The operator steers a lifting arm by a tubular handle, and two bars of it hold the controls: four air push-buttons each, with 40 mm heads, 22 mm necks and valves 30 mm square and 34 deep behind. Each station fills a 270 mm gap between tube ends, 31.8 mm in diameter on one bar and 25.4 on the other, whose axis runs 26 mm behind the button face, and carries the hand's push across that gap. Signal tubes, five of 4 mm, may come in through a tube end. A cover closes the back, with M5 nuts 122 mm to each side of the middle and 12 above the axis. With 120 machines a year, 240 stations are needed.

Since the station is part of the handle, it must be stiff and weldable as well as hold buttons. A folded tray of 3 mm DC01 sheet does both, and its flat ends close the gap between the tubes.

The depth follows from the larger tube. Centred 26 mm behind the face, it covers 10 to 42 mm, so a 44 mm end wall takes its weld clear of the front bend. The 50 mm height leaves 9 mm above and below it. The valves need 37 mm with the sheet, and fit too.

Buttons stand 48 mm apart, which leaves 8 mm between heads. Their 22.5 mm holes are cut flat, as are the 16 mm tube holes in both ends. The two 5.5 mm screw holes lie close to the end bends and would be drawn out of shape, so they are drilled after folding.

The model, in CadQuery:

```python
"""Button station."""

import cadquery as cq

T3 = 3.04
CLEAR = {3: 3.4, 4: 4.5, 5: 5.5, 6: 6.6, 8: 9, 10: 11, 12: 13.5, 16: 17.5}
CORNER_GAP = 0.3
PILOT_HOLE = 16
STATION_L, STATION_H, STATION_DEEP, BUTTONS = 270, 50, 44, (-72, -24, 24, 72)
STATION_SCREWS = [(x, 12) for x in (-122, 122)]


def tray(w, h, deep, t):
    """Sheet with four folded walls, bent at a radius of t; the walls meet corner to corner."""
    fold = 2 * t
    body = cq.Workplane("XY")
    for plane, across, along in (("XZ", w, h), ("YZ", h, w)):
        side = across / 2
        channel = (
            cq.Workplane(plane)
            .moveTo(-side, deep)
            .lineTo(-side, fold)
            .tangentArcPoint((fold - side, 0), relative=False)
            .lineTo(side - fold, 0)
            .tangentArcPoint((side, fold), relative=False)
            .lineTo(side, deep)
            .lineTo(side - t, deep)
            .lineTo(side - t, fold)
            .tangentArcPoint((side - fold, t), relative=False)
            .lineTo(fold - side, t)
            .tangentArcPoint((t - side, fold), relative=False)
            .lineTo(t - side, deep)
            .close()
            .extrude(along / 2 - fold, both=True)
        )
        walls = (
            cq.Workplane(plane)
            .pushPoints([(x, (deep + fold + t) / 2) for x in (t / 2 - side, side - t / 2)])
            .rect(t, deep - fold - t)
            .extrude(along / 2 - t - CORNER_GAP, both=True)
        )
        body = body.add(channel.union(walls))
    return body.combine()


buttons = (
    cq.Workplane("XY")
    .pushPoints([(x, 0) for x in BUTTONS])
    .circle(22.5 / 2)  # IEC 60947-5-1 panel holes
    .extrude(T3)
)
ports = (
    cq.Workplane("YZ", origin=(0, 0, STATION_DEEP / 2 + 4))
    .circle(PILOT_HOLE / 2)
    .extrude(STATION_L / 2, both=True)
)
screws = cq.Workplane("XY").pushPoints(STATION_SCREWS).circle(CLEAR[5] / 2).extrude(T3)

result = tray(STATION_L, STATION_H, STATION_DEEP, T3).cut(buttons).cut(ports).cut(screws)
```
